- A spare contact in a motor's power socket, not wired yet; a later braked motor will use it.
- Heights are from the socket's underside, which lies on earthed metal.
- The cable's plug grips a flat contact 2.4 mm wide and 0.4 mm thick, with its tip at 6.4 mm.
- Glass-filled plastic is moulded round the contact's root up to 2.4 mm. Above that it stands free.
- Next contact: 3 mm away, centre to centre, wide face toward wide face.
- The plug slides on and off along the contact. Its own screws take the cable's pull.
- It must still make good contact after years in a workshop.
- Each socket has four of these, so 120,000 a year.

The plug sets the free part, so what remains is to anchor it, keep it off the metal below and lead it out to the brake's wire. At this number I blank it from 0.4 mm brass strip, coin its tip and bend its tail in one press tool, then tumble it, plate it with about 2 µm of nickel and gild it with hard gold. Gold keeps the contact faces clean, and the nickel stops the brass's zinc and copper from creeping through it.

The root widens to 3.2 mm between 0.9 and 2.0 mm height. That gives a shoulder of 0.4 mm on each side, with 0.4 mm of plastic above it, so the plug can't draw the blade out. The wide faces look at the neighbours, so the extra width takes nothing from the 3 mm pitch.

The root starts 0.9 mm above the underside, which leaves that much plastic between it and the earthed frame.

That also shuts the root in, and by itself it would leave nothing to wire a brake to. So the root has a tail, 1.2 mm wide where the brake's wire is soldered. It can't go straight down, because the stator's iron core lies right under the frame's wall here. It runs about 8 mm toward the motor's rear inside the plastic, at the root's own height, and two bends set it 1.5 mm aside, which leaves 1.1 mm of plastic between it and the contacts of the three phases. Behind the core it turns down through the insulated opening that the phases use, and stands 1.2 mm clear of the plastic inside. At 2 mm the first contact's tail would strike a coil's insulator by about 0.35 mm; now it clears it by 0.4 mm. In the opening the outer two tails pass 0.5 mm from the earthed frame, which is enough for a brake's usual 24 V.

The wires are soldered on and sleeved before the socket goes onto the frame, because the frame's wall hides some of the tails afterwards. The board that joins the motor's coils leaves only 0.15 mm round its rim, so I ask the braked motor's designer for a notch there for each wire, 1.2 mm wide and 1.2 mm deep.

At the tip both corners are cut back by 0.3 mm over the last 0.5 mm, which guides the plug sideways only. Its springs ride on the wide faces, and there a plain tip would be a square edge 0.4 mm thick that they would catch and wear on. So the press tool also coins a bevel on each wide face, 0.1 mm deep over the last 0.5 mm, which leaves the tip 0.2 mm thick.

The model, in FreeCAD:

```python
"""Blade, drawn lying down: height runs along Y from the socket's underside, thickness along Z."""

import FreeCAD as App
import Part
from FreeCAD import Vector
import math

LEAD_IN = 0.3
ROWS = (-5, 1)
BLADE_PITCH, BLADE_T, BLADE_W, BLADE_TOP = 3, 0.4, 2.4, 6.4
BARB_W, BARB = 3.2, (0.9, 2)
LEG_W = 1.2
COIN = (0.1, 0.5)  # bevel on each wide face at the tip: depth, height
TAIL_X, TAIL_ASIDE = ROWS[1] - ROWS[0] + (BARB_W + LEG_W) / 2, BLADE_PITCH / 2  # in line with the phases' legs, and midway between them
TAIL_END = -4.2  # 1.2 clear of the plastic, 0.4 short of a coil's insulator
BEND_X, BEND_R = 2.2, 0.4  # the tail's first bend, and the inside radius of both


def blade_corners():
    """Across, up: the barb that the plastic grips and the blade with its lead-in."""
    barb = [(BARB_W / 2, BARB[0]), (BARB_W / 2, BARB[1])]
    side = [(BLADE_W / 2, BARB[1]), (BLADE_W / 2, BLADE_TOP - 0.5), (BLADE_W / 2 - LEAD_IN, BLADE_TOP)]
    front = [(-u, v) for u, v in reversed(barb + side)]
    return barb + side + front


def prism(points, direction):
    return Part.Face(Part.makePolygon(points + points[:1])).extrude(direction)


blade = prism([Vector(u, v, 0) for u, v in blade_corners()], Vector(0, 0, BLADE_T))

# bevels that lead the plug's springs onto the wide faces
bevels = [
    prism([Vector(-BLADE_W, y, z) for y, z in corners], Vector(2 * BLADE_W, 0, 0))
    for corners in (
        [(BLADE_TOP - COIN[1], 0), (BLADE_TOP, 0), (BLADE_TOP, COIN[0])],
        [(BLADE_TOP - COIN[1], BLADE_T), (BLADE_TOP, BLADE_T - COIN[0]), (BLADE_TOP, BLADE_T)],
    )
]
blade = blade.cut(bevels)

# tail for the brake's wire: back past the phases, then down behind the core
end, mitre = TAIL_X + LEG_W / 2, (math.sqrt(2) - 1) * BLADE_T / 2  # keeps the strip's thickness through the 45 degree bends
inside = [(BEND_X - mitre, 0), (BEND_X + TAIL_ASIDE + mitre, BLADE_T - TAIL_ASIDE)]
outside = [(BEND_X + mitre, BLADE_T), (BEND_X + TAIL_ASIDE - mitre, -TAIL_ASIDE)]
run = prism(
    [Vector(x, BARB[0], z) for x, z in (
        (BARB_W / 2, 0), inside[0], outside[1], (end, -TAIL_ASIDE),
        (end, BLADE_T - TAIL_ASIDE), inside[1], outside[0], (BARB_W / 2, BLADE_T))],
    Vector(0, BARB[1] - BARB[0], 0),
)
for corners, r in ((inside, BEND_R), (outside, BEND_R + BLADE_T)):
    middles = [Vector(x, (BARB[0] + BARB[1]) / 2, z) for x, z in corners]
    run = run.makeFillet(r, [e for e in run.Edges if any(e.CenterOfMass.distanceToPoint(m) < 1e-4 for m in middles)])

tail = Part.makeBox(LEG_W, BARB[0] - TAIL_END, BLADE_T, Vector(TAIL_X - LEG_W / 2, TAIL_END, -TAIL_ASIDE))

result = blade.multiFuse([run, tail]).removeSplitter()
Part.show(result)
```
